- Adapter in a robot's torch mount, between an insulating disc above and an upright torch post below. A torch cable runs through its middle.
- Datum: lower face of the disc, on the tool axis; x forward.
- Disc: 84 mm across, 50 mm bore. M4 threads on a 73 mm circle at 30, 90, 135, 225, 270 and 330° from x; holes for 4 mm dowels on the same circle at 105 and 285°.
- Post: two M5 threads in its top at x −34, y ±10. It is 36 mm wide, reaches from x −46 to −26 and lies behind the cable.
- Load: the torch yields at up to 45 N across its tip, 395 mm below the datum.
- Torch position must survive removal and refitting.
- 400 robots a year, one each.

Two screw patterns have to meet in one plate round a cable. I turn the ring from 6061-T6 aluminium, 84 mm outside with a 50 mm bore like the disc above, and drill it in a second step.

The thickness follows from the M5 screws that hold the post. Their heads must vanish below the upper face, or the disc won't lie flat. With 12 mm of metal, a 6 mm counterbore hides the 5 mm heads and leaves 6 mm under them. Where the post meets the ring, a 45 N blow along x makes 45 × 0.383 ≈ 17.2 N m. The screws stand 8 mm from the post's front edge, so each holds about 1.1 kN, small for M5.

The six M4 screws come up from below through plain 4.5 mm holes, so the torch and post come off as one. Two pressed dowels bring them back to the same place, which the screws' clearance alone wouldn't.

The part in FreeCAD (millimetres):

```python
"""Torch ring. z = 0 is the upper face of the insulating disc, 10 mm above the datum, so the ring's own upper face is at z = -10."""

import math
import FreeCAD as App
import Part
from FreeCAD import Vector

UP, DOWN = Vector(0, 0, 1), Vector(0, 0, -1)
EDGE_BREAK = 0.3  # chamfers on turned edges
CLEAR = {2.5: 2.9, 3: 3.4, 4: 4.5, 5: 5.5, 6: 6.6, 8: 9, 10: 11, 12: 13.5, 14: 15.5, 16: 18}
REAM_SHORT = 0.6  # drilled hole under a reamer
HEAD = {2.5: 4.5, 3: 5.5, 4: 7, 5: 8.5, 6: 10, 8: 13, 10: 16, 12: 18, 14: 21, 16: 24}
CABLE_BORE = 50
TORCH_RING, INSULATOR_THICK, TORCH_RING_THICK, TORCH_RING_CIRCLE, TORCH_RING_ANGLES = 84, 10, 12, 73, (30, 90, 135, 225, 270, 330)
POST_TOP = -INSULATOR_THICK - TORCH_RING_THICK
POST_SCREWS = [(-34, -10), (-34, 10)]
RING_DOWEL_ANGLES = (105, 285)


def polar(radius, angle):
    return radius * math.cos(math.radians(angle)), radius * math.sin(math.radians(angle))


def spots(z, points):
    return [Vector(x, y, z) for x, y in points]


def ring(z, circle, angles):
    return spots(z, [polar(circle / 2, a) for a in angles])


def drills(points, size, depth):
    return [Part.makeCylinder(size / 2, depth, p, DOWN) for p in points]


def sleeve(bore, outside, start, end):
    base = Vector(0, 0, start)
    return Part.makeCylinder(outside / 2, end - start, base).cut(Part.makeCylinder(bore / 2, end - start, base))


def counterbores(points, screw, seat, through):
    return drills(points, HEAD[screw] + 0.5, seat) + drills([p - UP * seat for p in points], CLEAR[screw], through - seat + 1)


def reamed(points, size, depth):
    return drills(points, size, depth) + drills([p - UP * depth for p in points], size - 0.2, REAM_SHORT)


RING_DOWELS = ring(-INSULATOR_THICK, TORCH_RING_CIRCLE, RING_DOWEL_ANGLES)
RING_SEAT = 6
RING_CUTS = [
    *counterbores(spots(-INSULATOR_THICK, POST_SCREWS), 5, RING_SEAT, TORCH_RING_THICK),
    # ring holes
    *drills(ring(-INSULATOR_THICK, TORCH_RING_CIRCLE, TORCH_RING_ANGLES), CLEAR[4], TORCH_RING_THICK + 1),
    # dowel holes
    *reamed(RING_DOWELS, 4, 5.5),
]

part = sleeve(CABLE_BORE, TORCH_RING, POST_TOP, -INSULATOR_THICK)
part = part.makeChamfer(EDGE_BREAK, [e for e in part.Edges if isinstance(e.Curve, Part.Circle)])
for tool in RING_CUTS:
    part = part.cut(tool)

result = part
Part.show(result)
```
